Under a vacuum reactor we need the gas chamber that joins a 35 mm wide heated manifold to a flange neck, 55 mm outside and 51 mm inside, which begins 36 mm higher. Measured from the manifold's seat, a recess 33.2 mm across, a 20 mm pipe rises on the axis, and gas enters beside it through a 4.6 mm hole 12.5 mm off the axis. Two 10 mm tubes, for a pressure sensor and a relief valve, must enter level at 27 mm height, one at the front and one 60° to its left. The chamber meets argon or nitrogen at up to about 80 °C, full vacuum and 0.5 bar of overpressure, and must be leak-tight; our shop turns and TIG welds, and makes 20 a year.

The lower end is set by the gas hole, whose far edge lies 14.8 mm from the axis. A 30 mm bore just clears it and leaves a 5 mm ring round the pipe for the gas. With 1.5 mm of wall the end is 33 mm across, which fits the recess and the 35 mm block.

From there a funnel, 45° outside, opens to 55 and 51 mm, the sizes of the flange neck, so the upper seam is a plain butt weld between equal 2 mm walls. The 17 mm of straight wall above it takes both side tubes square to the surface, in 10.1 mm holes that stay 4 mm below the upper weld.

It is turned from 316L bar in one piece, so there is no seam along the cone that could leak. Pressure hardly loads it: 0.1 MPa x 27.5 / 2 = 1.4 MPa in the wall under full vacuum.

The part in build123d (millimetres):

```python
"""Plenum cone. The hole toward -y takes the gland of the lower pressure tap, the other one that of the relief valve."""

from types import SimpleNamespace as Sizes
from build123d import *

SLIP = 0.1
EDGE = 1
KF50 = Sizes(d=75, recess=52.2, lip=52, ring_bore=50.4, seal=55, tube=55, bore=51, length=28)
PLENUM_H = 36
PLENUM_TIP_D = 33
PLENUM_BORE = 30
FUNNEL_FROM, FUNNEL_TO, PLENUM_TAP_Z = 8, 19, 27
PLENUM_RELIEF_AZIMUTH = -60
INLET_D = 10


def half_section(*points):
    """A face through (radius, height) points, to be revolved about z."""
    with BuildSketch(Plane.XZ) as face:
        with BuildLine():
            Polyline(*points, close=True)
        make_face()
    return face.sketch


outside = [(PLENUM_TIP_D / 2, 0), (PLENUM_TIP_D / 2, FUNNEL_FROM - EDGE), (KF50.tube / 2, FUNNEL_TO - EDGE), (KF50.tube / 2, PLENUM_H)]
inside = [(KF50.bore / 2, PLENUM_H), (KF50.bore / 2, FUNNEL_TO), (PLENUM_BORE / 2, FUNNEL_FROM), (PLENUM_BORE / 2, 0)]
with BuildPart() as cone:
    revolve(half_section(*outside, *inside), Axis.Z)
    with BuildSketch(Plane.XZ, Plane.XZ.rotated((0, 0, PLENUM_RELIEF_AZIMUTH))):
        with Locations((0, PLENUM_TAP_Z)):
            Circle((INLET_D + SLIP) / 2)
    extrude(amount=KF50.tube, mode=Mode.SUBTRACT)

result = cone.part
```
